- In a twist pencil this piece pushes the lead, and finally the stub, out of the tip.
- Datum: the pencil's tip, z = 0, rearward. Tip bore 1.25 mm.
- At the front end of travel it must stand 0.2 to 1 mm beyond the tip.
- Drive: a slot 1.19 mm wide in a fixed tube (2.1 mm bore, 3 mm outside), and a turning helix track at least 1.19 mm wide, from 1.6 to 2.3 mm off the axis. The surrounding tube's bore is 4.7 mm. The driven point travels from z = 32.3 to 68.3.
- A carrier with a 1.2 mm bore slides on its front. It normally stands 2.5 mm ahead of the rod's end and must be able to slip back 6 mm. A round dent of 0.75 mm radius, 8.4 mm behind the carrier's front, reaches 0.25 mm into a 1 mm circle on the axis and must pull the carrier back.
- Loads: 20 N on the front end; about 70 N on the driven point when it meets a stop.
- 100,000 a year.

One bent wire can be both pusher and lug, which saves a joint. Wire of 1 mm passes the 1.25 mm tip, the slot and the track.

The straight part runs 32.8 mm to the lug's middle, so the front stands 0.5 mm beyond the tip when the lug is foremost. The tail turns off square on a 1.3 mm radius and reaches 2.2 mm from the axis at its middle and 2.26 mm at the rim of its flat end, 0.09 mm short of the tube.

A flat 0.3 mm deep and 7.5 mm long takes the carrier's dent. Its front step, 5.3 mm from the end, draws the carrier back, and its length allows the 6 mm of slip.

At 20 N the lug's offset of up to 2.2 mm bends the wire: 44 / 0.098 = 450 MPa, and roughly 650 MPa in the curve with the direct load. So it is half-hard stainless 304 with at least 750 MPa proof stress. At a stop the lug sees 70 / 0.785 = 89 MPa in shear plus bending, to be tested. The flat is ground last.

The model, in CadQuery:

```python
"""Ejector rod. Z runs rearward from the rod's own front end, not from the pencil's tip; only LUG_AT is measured from the tip."""

import math
import cadquery as cq

EDGE = 0.15
LUG_AT = 32.3
WIRE_D, BEND_R, LUG_R = 1, 1.3, 2.2  # half-hard wire with a proof stress of 750 MPa or more, not annealed
FLAT_L, FLAT_DEPTH = 7.5, 0.3  # the carrier's dent rides on this flat, and its front step draws the carrier back
EJECT_OUT = 0.5  # the rod ends so far beyond the tip
ROD_L = LUG_AT + EJECT_OUT
DENT_Z = 8.4
DENT_R = 0.75
DENT_PLAY = 0.05
SOCKET_L = 2.5
FLAT_Z = DENT_Z - SOCKET_L - math.sqrt(DENT_R**2 - (DENT_R - FLAT_DEPTH + DENT_PLAY)**2)

path = (
    cq.Workplane("XZ")
    .moveTo(0, 0)
    .lineTo(0, ROD_L - BEND_R)
    .tangentArcPoint((BEND_R, BEND_R))
    .lineTo(LUG_R, ROD_L)
)
rod = cq.Workplane("XY").circle(WIRE_D / 2).sweep(path)
rod = rod.faces("<Z").edges().chamfer(EDGE)

flat = (
    cq.Workplane("XY", origin=(FLAT_DEPTH - WIRE_D, 0, FLAT_Z))
    .box(WIRE_D, 2 * WIRE_D, FLAT_L, centered=(True, True, False))
)

result = rod.cut(flat)
```
